A carrier rack in a spin washer turns on a pin at each end, and this bracket holds one pin's bush out from the rotor. Radii are from the rotor's axis. The pin is at 292 mm, in a pressed-in bush of 22 mm outside diameter. The bracket lies on a flat ring that runs from 150 to 205 mm, with two M8 threads at 175 mm, 20 mm each side of the centre line, and two 6 mm dowels at 178 mm, 36 mm each side. At the lower end an M12 spring plunger that latches the rack stands at 337 mm, and the rack's end plate is 21 mm above the face that the bracket lies on; at the upper end it is 41 mm below that face. At 300 rpm the pin pulls outward with 2.6 kN; at rest it carries 170 N of weight. Hot water and surfactant. We use 240 a year.

Three holes matter most here: the bush must stand true to the dowels, or the rack's two pins won't line up. So the outline is laser-cut from 316L plate, and the holes are then drilled, tapped and reamed together in one jig. The dowels take the pull, 2600 / (2 x 28.3) = 46 MPa in shear; the M8 screws clamp.

The plate is 12 mm thick, which gives the plunger 12 mm of thread and leaves 9 mm to the rack. Beside the bush hole about 47 mm of width remains, so the pull makes under 5 MPa. The weight, 87 mm beyond the ring's edge, adds 7 MPa.

It is 90 mm wide over the ring, to hold the dowels, and tapers to 52 mm at the tip, where there is only the plunger to carry. Corners are rounded to 12 mm. The same bracket serves at both ends of a rack.

CAD program (OpenSCAD, mm):

```openscad
// Ladder support, about the rack's pin: x points away from the rotor's axis, and z = 0 lies on the ring.

$fn = 96;

LADDER_R = 292;
WHEEL_T = 12;
RING_BORE = 300;
DOWEL_D = 6;
SUPPORT_DOWELS = [for (y = [-36, 36]) [178 - LADDER_R, y]];
SUPPORT_SCREWS = [for (y = [-20, 20]) [175 - LADDER_R, y]];
BUSH_D = 22;
DETENT_R = 45;
CLEAR_M8 = 9;  // ISO 273
MIDDLE = [[0, 0]];

root = RING_BORE / 2 - LADDER_R;
corner_r = 12;

module holes(d, points = MIDDLE) {
    for (p = points)
        translate(p)
            circle(d = d);
}

module outline() {
    offset(r = corner_r)
        offset(delta = -corner_r)
            polygon([
                [root, -45],
                [root + 60, -45],
                [DETENT_R + 20, -26],
                [DETENT_R + 20, 26],
                [root + 60, 45],
                [root, 45]
            ]);
}

linear_extrude(height = WHEEL_T)
    difference() {
        outline();
        holes(BUSH_D);
        holes(12, [[DETENT_R, 0]]);
        holes(CLEAR_M8, SUPPORT_SCREWS);
        holes(DOWEL_D, SUPPORT_DOWELS);
    }
```
